- The level base for a guide rail and a gear rack on a welded 5 m bed. Datum: rail's centre line, y = 0; y points to the bed's middle.
- Beam underneath: top from y = -60 to 40, its edges rounded to radius 12, not machined, straight within 1 mm.
- Rail: 28 wide, 4,800 long in two lengths, M8 screws every 80, the first 40 from the end.
- Rack: module 2, three lengths of 1,570.8 end to end. Back face at y = 84, pitch line at 106, M6 screws at y = 93, every 125.
- The rack's pinion has a vertical axis and pushes with up to 4 kN along the bed.
- A guard moves past at y = 111.
- Rail and rack must be straight and level to each other.
- The shop's mills take about a metre.
- 6 per year.

One strip under both rail and rack keeps them at one level. It is S235 flat, 4,800 × 130 × 12, from y = -25 to 105, so it clears the guard by 6 mm.

The rack hangs beyond the beam's edge. With the pinion upright, the tooth forces run parallel to the strip, only about 13 mm above it. They bend it little, so 12 mm is enough without ribs.

No mill here is long enough. The flat is sawn, shimmed level on the straightened frame and welded, and its top is ground there. Drilling, tapping and reaming follow, so welding can't shift the holes.

Screws alone would let rail and rack wander in their clearance holes. Twelve 6 mm dowel holes at y = 17 give the rail an edge to lie against, and nine at y = 81 do so for the rack.

The part in build123d (millimetres):

```python
"""Front seat."""

import math
from functools import cache
from build123d import *

LEAD = 0.5  # lead-in chamfer of bores, spigots and shaft ends
SEAT_L, SEAT_T, SEAT_W, FRONT_SEAT_W = 4800, 12, 50, 130
DATUM_D = 6
DATUM_PITCH = 400
RACK_DATUM_XS = (-690, 0, 690)
RAIL_Y = 270
RAIL_W = 28
RAIL_PITCH = 80
RAIL_SCREW_XS = [RAIL_PITCH * (k + 0.5) - SEAT_L / 2 for k in range(SEAT_L // RAIL_PITCH)]
RACK_M = 2
RACK_TEETH = 250
RACK_BACK = 22
RACK_Y = -164
RACK_L = RACK_TEETH * math.pi * RACK_M
RACK_HOLE_Y, RACK_HOLE_XS = -13, [125 * (k - 6) for k in range(13)]
RACK_XS = (-RACK_L, 0, RACK_L)
CUT = Mode.SUBTRACT


def on(points, z):
    return [(x, y, z) for x, y in points]


def revolved(*profile):
    """The solid of revolution of points (r, z) about z."""
    with BuildPart(mode=Mode.PRIVATE) as solid:
        with BuildSketch(Plane.XZ):
            Polygon(*profile, align=None)
        revolve(axis=Axis.Z)
    return solid.part


def fit_hole(d, depth=None):
    """A reamed or bored hole, H7, with its lead-in."""
    if depth:
        add(revolved((0, 0), (d / 2 + LEAD, 0), (d / 2, -LEAD), (d / 2, -depth), (0, -depth)), mode=CUT)
    else:
        CounterSinkHole(d / 2, d / 2 + LEAD, counter_sink_angle=90)


DATUM_XS = [DATUM_PITCH * (k + 0.5) - SEAT_L / 2 for k in range(SEAT_L // DATUM_PITCH)]
BACK_DATUMS = [(x, -(RAIL_W + DATUM_D) / 2) for x in DATUM_XS]
FRONT_DATUMS = [(x, -y) for x, y in BACK_DATUMS] + [(x + dx, RAIL_Y + RACK_Y - RACK_BACK - DATUM_D / 2) for x in RACK_XS for dx in RACK_DATUM_XS]


def seat(width, datums, rack_holes=()):
    """The rail runs along y = 0; a wider seat reaches toward +y. It is ground, since no mill of the shop is that long"""
    with BuildPart() as strip:
        with Locations((0, -SEAT_W / 2)):
            Box(SEAT_L, width, SEAT_T, align=(Align.CENTER, Align.MIN, Align.MIN))
        with Locations(*[(x, 0, SEAT_T) for x in RAIL_SCREW_XS]):
            Hole(8 / 2, SEAT_T)  # profile rail 30
        with Locations(*on(datums, SEAT_T)):
            fit_hole(DATUM_D)
        if rack_holes:
            with Locations(*on(rack_holes, SEAT_T)):
                Hole(6 / 2, SEAT_T)
    return strip.part


@cache
def make_front_seat():
    return seat(FRONT_SEAT_W, FRONT_DATUMS, [(x + dx, RAIL_Y + RACK_Y + RACK_HOLE_Y) for x in RACK_XS for dx in RACK_HOLE_XS])


result = make_front_seat()
```
